- The face of a small medical pump's control panel: it covers nine keys and frames two displays. It is wiped clean often.
- Datum: centre of the case top, y to the back.
- It is glued into a recess of 131.6 x 57.6 mm, 0.4 mm deep, centred at y 6.
- Keys are at x -53.5, -36.5, -19.5 and 19.5, each at y 20 and y -3, with one more at (36.5, 8.5).
- Round each key is a 16 mm well without glue. In its middle a 3.5 mm pad stands 0.35 mm above the recess floor, and sinks 0.45 mm when pressed.
- Displays: 13 x 11 mm at (-1, 17) and 7 x 11 mm at (-1, -3.5), behind a red filter that is already in place.
- A finger must find each key by touch.
- 30,000 a year.

One sheet without gaps round the keys is the easiest face to wipe. I use polycarbonate film of 0.254 mm: it flexes with the keys and can be embossed warm.

Each key is a flat-topped dome, 12.5 mm across and 0.35 mm high, with 45° flanks. Its underside would just meet the pad if the sheet lay on the bare floor; 0.05 mm of transfer glue lifts it and leaves that much slack before the key moves, which is little beside its 0.45 mm. Inside the 16 mm well it leaves a free ring 1.75 mm wide, where the film can bend without pulling on its glue.

The sheet measures 131 x 57 mm, 0.3 mm less than the recess on every side. On its glue it lies 0.1 mm below the case top, which protects its edge from being picked up, while the domes stand 0.25 mm proud for the finger.

The film is formed over a plate that carries all nine keys, then a steel-rule die cuts its outline and the two display windows, these with 1 mm corners. The red filter behind them closes the openings.

The part in build123d (millimetres):

```python
"""Overlay, drawn without its glue. z = 0 is the recess floor, 0.4 mm below the case top; x and y are the brief's."""

from math import radians, tan
from build123d import *

FROM_BASE = (Align.CENTER, Align.CENTER, Align.MIN)
PANEL_L = 131
PANEL_W = 57
PANEL_Y = 6
FILM = 0.254
KEY_ROWS, KEY_COLUMNS, TIMER_X = (20, -3), (-53.5, -36.5, -19.5), 19.5
KEYS = {"mirror": (KEY_COLUMNS[0], KEY_ROWS[0]), "mode": (KEY_COLUMNS[1], KEY_ROWS[0]), "massage": (KEY_COLUMNS[2], KEY_ROWS[0]),
        "start": (KEY_COLUMNS[0], KEY_ROWS[1]), "finish": (KEY_COLUMNS[1], KEY_ROWS[1]), "level": (KEY_COLUMNS[2], KEY_ROWS[1]),
        "minus": (TIMER_X, KEY_ROWS[0]), "plus": (TIMER_X, KEY_ROWS[1]), "power": (36.5, sum(KEY_ROWS) / 2)}
KEY_D, KEY_H, KEY_SLOPE = 12.5, 0.35, 45
DISPLAY_X, WINDOW_H, WINDOW_R = -1, 11, 1
WINDOWS = ((17, 13), (-3.5, 7))  # place along y, and width


def window_profiles():
    with BuildSketch() as windows:
        for y, width in WINDOWS:
            with Locations((DISPLAY_X, y)):
                RectangleRounded(width, WINDOW_H, WINDOW_R)
    return windows.sketch


def key_domes(grow):
    with BuildPart() as domes:
        with Locations(*[(x, y, grow) for x, y in KEYS.values()]):
            radius = KEY_D / 2 + grow * tan(radians(45 - KEY_SLOPE / 2))
            Cone(radius, radius - KEY_H * tan(radians(KEY_SLOPE)), KEY_H, align=FROM_BASE)
    return domes.part


over, under, windows = key_domes(FILM), key_domes(0), window_profiles()
with BuildPart() as overlay:
    with BuildSketch():
        with Locations((0, PANEL_Y)):
            Rectangle(PANEL_L, PANEL_W)
        add(windows, mode=Mode.SUBTRACT)
    extrude(amount=FILM)
    add(over)
    add(under, mode=Mode.SUBTRACT)

result = overlay.part
```
